Rear wheels of a floor scrubber throw water and grit inboard, onto the squeegee's lifting ram. A guard is needed between each wheel and the leg that carries it.

Datum: the axle's centre, on the leg's outboard face. The leg is 110 mm wide, centred on the axle, and has two M6 threads 150 mm up, 32 mm to either side. The wheel is 250 mm in diameter and its inner side runs 9 mm from the leg's face. The axle's shoulder, 33 mm across, stands on that face. The chassis floor is 173 mm up. The ram lies inboard of the leg and reaches 130 mm behind the axle.

Stones get caught in the gap now and then; the guard must survive that and not damage the tyre. 1,000 a year, the same part for both sides.

The gap of 9 mm has to hold the guard and some air. A 3 mm sheet leaves 6 mm to the wheel, and the screw heads lie above the tyre, out of its way.

Rubber suits the stones: it bends, lets them out and springs back, where a sheet-metal edge could cut the tyre. A flat outline in natural rubber is cut on a steel-rule die with its holes in the same stroke. Being flat, it fits either side when turned over.

The outline is 215 × 137 mm. It starts at the leg's front edge and runs to 160 mm behind the axle, 35 mm past the tyre, to cover the upper part of the ram. The top ends 1 mm under the floor. The bottom stays 35 mm above the axle's centre, clear of the shoulder.

Two 6.6 mm holes take the M6 screws. A bare button head, 10.5 mm across, overlaps the rubber by only 2 mm all round, and a stone that drags at the guard can pull it off over the heads. Each screw therefore has a washer 18 mm across and 1.6 mm thick, which overlaps the rubber by 5.7 mm, and is 12 mm long, which leaves 7.4 mm for the leg's thread. The washers stay 19 mm outside the tyre's edge. The 105 mm behind the leg hangs free.

CAD program (build123d, mm):

```python
"""Splash guard."""

import math
from functools import cache
from build123d import *

def square(x0, x1, y0, y1, r=0):
    return [(x0, y0, r), (x1, y0, r), (x1, y1, r), (x0, y1, r)]


def grid(xs, ys):
    return [(x, y) for x in xs for y in ys]


def pair(half, middle=0):
    return middle - half, middle + half


CLEAR = {3: 3.4, 4: 4.5, 5: 5.5, 6: 6.6, 8: 9, 10: 11}  # clearance holes
SPLASH, SPLASH_SCREWS = square(-55, 160, 35, 172, 8), grid(pair(32), [150])  # from the axle
SKIRT_T = 3


def run(corners, left=0.0, closed=False):
    """Lines and arcs through corners (x, y, radius), moved sideways to the left."""
    n, marks = len(corners), []
    for i, (x, y, r) in enumerate(corners):
        here = Vector(x, y)
        a = (here - Vector(*corners[i - 1][:2])).normalized() if closed or i else None
        b = (Vector(*corners[(i + 1) % n][:2]) - here).normalized() if closed or i < n - 1 else a
        a = a or b
        turn = math.atan2(a.cross(b).Z, a.dot(b))
        side = Vector(-a.Y - b.Y, a.X + b.X).normalized()
        here += side * (left / math.cos(turn / 2))
        r = max(r - math.copysign(1, turn) * left, 0) if r and abs(turn) > 1e-9 else 0
        lead = r * math.tan(abs(turn) / 2)
        marks.append((here - a * lead, here + side * math.copysign(r / math.cos(turn / 2) - r, turn), here + b * lead))
    edges = []
    for i, (start, middle, end) in enumerate(marks):
        if (end - start).length > 1e-6:
            edges.append(Edge.make_three_point_arc(start, middle, end))
        if (closed or i < n - 1) and (marks[(i + 1) % n][0] - end).length > 1e-6:
            edges.append(Edge.make_line(end, marks[(i + 1) % n][0]))
    return edges


def outline(corners, grow=0.0):
    """The flat face within corners (x, y, radius), grown all round."""
    area = sum(a[0] * b[1] - a[1] * b[0] for a, b in zip(corners, corners[1:] + corners[:1]))
    return Face(Wire(run(corners if area > 0 else corners[::-1], -grow, True)))


def prism(corners, low, high, grow=0.0, at=Plane.XY, draft=0.0):
    """An outline drawn out from low to high; with draft it narrows toward high."""
    if not draft:
        return Solid.extrude(at.offset(low) * outline(corners, grow), at.z_dir * (high - low))
    ends = (low, grow), (high, grow - abs(high - low) * math.tan(math.radians(draft)))
    return Solid.make_loft([(at.offset(z) * outline(corners, g)).outer_wire() for z, g in ends], ruled=True)


def holes(d, points, plane=Plane.XY, reach=12):
    """Holes in the piece being built, as far as reach to either side of the plane."""
    with Locations(*[plane * Pos(*p) for p in points]):
        Cylinder(d / 2, 2 * reach, mode=Mode.SUBTRACT)


def flat(corners, t, bores=()):
    """A plate in the piece being built: an outline, its thickness and its holes (diameter, points)."""
    add(prism(corners, 0, t))
    for d, points in bores:
        holes(d, points, reach=t + 1)


@cache
def make_splash_guard():
    """Held by button screws M6x12 on washers 18 x 1.6: bare heads would pull through the rubber."""
    with BuildPart() as guard:
        flat(SPLASH, SKIRT_T, [(CLEAR[6], SPLASH_SCREWS)])
    return guard.part


result = make_splash_guard()
```
